- Small toothed wheel between the two belt stages that roll a robot's tool. It carries the large wheel of the first stage.
- Datum: its lower end; heights up.
- Belt: 5GT, 15 wide, 98 teeth, to a 38-tooth wheel 174.3 mm away. Reduction 38:18, belt's middle at height 10.5.
- Below the belt: a guide flange, 2 thick, bore Ø23, bonded on. Above it: the large wheel's underside at height 19.
- Large wheel: bore Ø23, 7.7 deep, aluminium, pressed on.
- Bearings 19 x 6: one inside, flush with the datum; one standing on the upper end from height 26.5. A fixed Ø11 sleeve runs between them.
- Peak: 4.3 N m, 298 N in the belt.
- 500 a year, run dry.

Eighteen 5GT teeth give Ø27.5 over the tips, and a 19 mm bearing has to fit inside them. Between its seat and the groove roots only 2.3 mm is left, so I use C45 steel.

The roots lie on Ø23.6. Foot and hub are both about Ø23, just inside that, so a cutter can run out at either end of the teeth. The body is turned from bar and the grooves are milled afterward. The teeth are 17 mm long, which gives the 15 mm belt 2 mm of play between its guides.

The foot is Ø22.97 x 2 for the bonded flange. The hub is Ø23.05 x 7.5 for the pressed wheel. At peak, 4.3 N m on an 11.5 mm radius is about 370 N, spread over some 500 mm² of seat.

A Ø17 bore clears the sleeve and leaves a 1 mm shoulder for each bearing's outer ring.

The part in CadQuery (millimetres):

```python
"""Idler pinion."""

import math
import cadquery as cq

FIT = 0.03
HUB_PRESS = 0.05
BEARING_FIT = 0.01  # N7 round a turning outer ring, g6 in a standing inner ring
LEAD = 0.5  # lead-in chamfer

# The standard 5GT form: a round root, two flanks whose centres lie beyond the middle, and rounded tips
PITCH = 5
TEETH = 18
LAND = 0.572  # from the pitch line to the pulley's rim
DEPTH = 1.93
ROOT_R = 1.44
FLANK_R = 2.54
FLANK_OFFSET = 1.03
TIP_R = 0.51

SPLINE_PULLEY_H = 17
IDLER_PULLEY_H = 13.5
IDLER_HUB = 23
IDLER_FLANGE_T = 2
BEARING_D = 19
BEARING_W = 6
PINION_H = IDLER_FLANGE_T + SPLINE_PULLEY_H + IDLER_PULLEY_H

PINION_TIP = TEETH * PITCH / (2 * math.pi) - LAND
BEARING_SEAT = (BEARING_D - BEARING_FIT) / 2
PINION_HUB, PINION_FOOT = (IDLER_HUB + HUB_PRESS) / 2, (IDLER_HUB - FIT) / 2
PINION_TEETH_Z, PINION_TOP = (IDLER_FLANGE_T, IDLER_FLANGE_T + SPLINE_PULLEY_H), PINION_H - BEARING_W


def arc_middle(centre, start, end):
    """The point halfway along the shorter arc about a centre."""
    return centre + ((start + end) * 0.5 - centre).normalized() * (start - centre).Length


def tooth_gap():
    """The ends and middles of the five arcs of a groove on +x, in their order round the wheel."""
    root = cq.Vector(PINION_TIP - DEPTH + ROOT_R, 0)
    rise = math.sqrt((FLANK_R - ROOT_R) ** 2 - FLANK_OFFSET**2)
    flank = cq.Vector(root.x + rise, -FLANK_OFFSET)

    # the tip's rounding touches the rim from inside and the flank from outside
    reach, d = PINION_TIP - TIP_R, flank.Length
    angle = math.atan2(flank.y, flank.x) + math.acos((reach**2 + d**2 - (FLANK_R + TIP_R) ** 2) / (2 * reach * d))
    tip = cq.Vector(reach * math.cos(angle), reach * math.sin(angle))

    root_end = flank + (root - flank).normalized() * FLANK_R
    flank_end = flank + (tip - flank).normalized() * FLANK_R
    rim_end = tip.normalized() * PINION_TIP
    half = [root_end, arc_middle(flank, root_end, flank_end), flank_end, arc_middle(tip, flank_end, rim_end), rim_end]
    upper = [(p.x, p.y) for p in half]
    return [(x, -y) for x, y in reversed(upper)] + [(PINION_TIP - DEPTH, 0)] + upper


def turned(point, degrees):
    """A point turned about the wheel's axis."""
    a, (x, y) = math.radians(degrees), point
    return x * math.cos(a) - y * math.sin(a), x * math.sin(a) + y * math.cos(a)


# The toothed wheel, with a tooth on +x
gap = tooth_gap()
wheel = cq.Workplane("XY", origin=(0, 0, PINION_TEETH_Z[0])).moveTo(*turned(gap[-1], -180 / TEETH))
for k in range(TEETH):
    tooth_angle = 360 * k / TEETH
    points = [turned(p, tooth_angle + 180 / TEETH) for p in gap]
    wheel = wheel.threePointArc(turned((PINION_TIP, 0), tooth_angle), points[0])
    for middle, end in zip(points[1::2], points[2::2]):
        wheel = wheel.threePointArc(middle, end)
wheel = wheel.close().extrude(SPLINE_PULLEY_H)

foot = cq.Workplane("XY").circle(PINION_FOOT).extrude(PINION_TEETH_Z[0])
hub = (
    cq.Workplane("XY", origin=(0, 0, PINION_TEETH_Z[1]))
    .circle(PINION_HUB)
    .extrude(PINION_TOP - PINION_TEETH_Z[1])
    .faces(">Z")
    .edges()
    .chamfer(LEAD)
)
bore = cq.Workplane("XY").circle(BEARING_D / 2 - 1).extrude(PINION_TOP)
seat = cq.Workplane("XY").circle(BEARING_SEAT).extrude(BEARING_W)

pinion = wheel.union(foot).union(hub).cut(bore).cut(seat).faces("<Z").edges().chamfer(0.3)

result = pinion
```
